A floor robot finds its way with a small camera under a window in its top. Your part holds that camera and keeps stray light from inside the robot out of its view.

Datum: floor under the robot's centre, front -y, mm. The lens's reference point is (0, -5, 63), and it looks forward and 45° up. Its barrel is 8 across. The camera's board lies 8 behind that point, square to the line of sight, with two 2.9 holes 8.5 to either side of the axis. Above is the cover: its underside is at z 71.6, with an opening 40 wide from y -45 to 1.5. Two of the cover's bosses end at z 65.3, at (±27, -31), for 2.6 screws from below. The camera weighs 5 g, so only knocks matter. We build 50,000 a year.

Holding and shading can be one piece: a black ABS tub, open upward, whose rim meets the cover round the opening. Its rear wall stands at 45°, square to the line of sight, so the lens looks through an 8.3 mm hole in it. The front wall slopes away to the opening's front edge and leaves the view free. Walls are about 1.5 mm, enough for a 5 g camera.

Behind the rear wall two 5.2 mm bosses, 6.5 mm long, reach the camera's board and take its screws in 2.1 mm pilots. Two ears, 2 mm thick, lie flat under the cover's bosses.

It is injection moulded, and the mould opens along the line of sight. Lens hole and camera bosses then need no slides. The ears' holes are cored in the same slanted direction, so they are slots, 2.9 x 3.5 mm as seen along that direction, which still pass a straight screw.

The tub's sides lean outward up to the rim. Above each ear such a side would overhang by 0.16 mm, and the steel that forms the ear's top would catch there as the mould opens. So in the strip that runs from each ear along the line of sight to the rim, the outer face leans the other way: 21.7 mm from the part's middle at the ear, 21.5 mm at the rim. This makes the wall up to 1.9 mm thick above the ear.

The part in CadQuery (millimetres):

```python
"""Camera bracket."""

import math
import cadquery as cq

HEIGHT = 76
PLATE_T = 2
DECK_Z = HEIGHT - PLATE_T
SHELL = 2.4  # wall of the cover
CEILING = DECK_Z - SHELL
HANG_Z = 65.3
LENS_AT, LENS_TILT, BRACKET_EAR, CAMERA_HOLE = (0, -5, 63), 45, (27, -31), 8.5
PILOT = 2.1
CLEAR = 2.9


def drafted(half_width, draft):
    """A block from the ceiling down to z = 50, its left and right sides leaning in by the draft."""
    low = half_width - (CEILING - 50) * math.tan(math.radians(draft))
    return (
        cq.Workplane("XZ")
        .polyline([(-half_width, CEILING), (half_width, CEILING), (low, 50), (-low, 50)])
        .close()
        .extrude(60, both=True)
    )


def along_x(*corners):
    """A section of (y, z), extruded along x."""
    return cq.Workplane("YZ").polyline(corners).close().extrude(30, both=True)


def sight_plane(origin):
    """A plane whose z is the line of sight."""
    tilt = math.radians(LENS_TILT)
    return cq.Plane(origin=origin, xDir=(1, 0, 0), normal=(0, -math.sin(tilt), math.cos(tilt)))


camera = cq.Workplane(sight_plane(LENS_AT))
camera_bosses = [(CAMERA_HOLE, 0), (-CAMERA_HOLE, 0)]


y, z, t = LENS_AT[1], LENS_AT[2], 1.5


def tub(grow):
    floor, rear = z - 5 - grow, y + grow * math.sqrt(2) - z
    section = along_x(
        (-45 - 2 * grow, CEILING), (-26 - grow / 2, floor), (rear + floor, floor), (rear + CEILING, CEILING)
    )
    return section.intersect(drafted(20 + grow, 1.5))


ears = (
    cq.Workplane("XY", origin=(0, BRACKET_EAR[1], HANG_Z))
    .rect(2 * BRACKET_EAR[0] + 7, 9)
    .extrude(-2)
)

# from each ear along the line of sight to the rim, the side leans in, so that the steel over the ear comes free
front, back = BRACKET_EAR[1] - 4.5, BRACKET_EAR[1] + 4.5
strip = along_x(
    (front, HANG_Z - 2), (back, HANG_Z), (back + HANG_Z - CEILING, CEILING), (front + HANG_Z - 2 - CEILING, CEILING)
).intersect(drafted(20 + t, -1.8))

bosses = camera.workplane(offset=-t).pushPoints(camera_bosses).circle(5.2 / 2).extrude(t - 8, taper=1)
lens_hole = camera.workplane(offset=0.5).circle(8.3 / 2).extrude(-t - 1)
pilots = camera.workplane(offset=-8).pushPoints(camera_bosses).circle(PILOT / 2).extrude(7)

# the piece is drawn from its mould along the line of sight, and so are the ears' holes
ear_slots = (
    cq.Sketch()
    .push([(BRACKET_EAR[0], 0), (-BRACKET_EAR[0], 0)])
    .rect(CLEAR, 3.5)
    .reset()
    .vertices()
    .fillet(0.6)
)
ear_holes = (
    cq.Workplane(sight_plane((0, BRACKET_EAR[1], HANG_Z - 1)))
    .placeSketch(ear_slots)
    .extrude(4, both=True)
)

result = (
    tub(t)
    .union(ears)
    .union(strip)
    .union(bosses)
    .cut(tub(0))
    .cut(lens_hole)
    .cut(pilots)
    .cut(ear_holes)
)
```
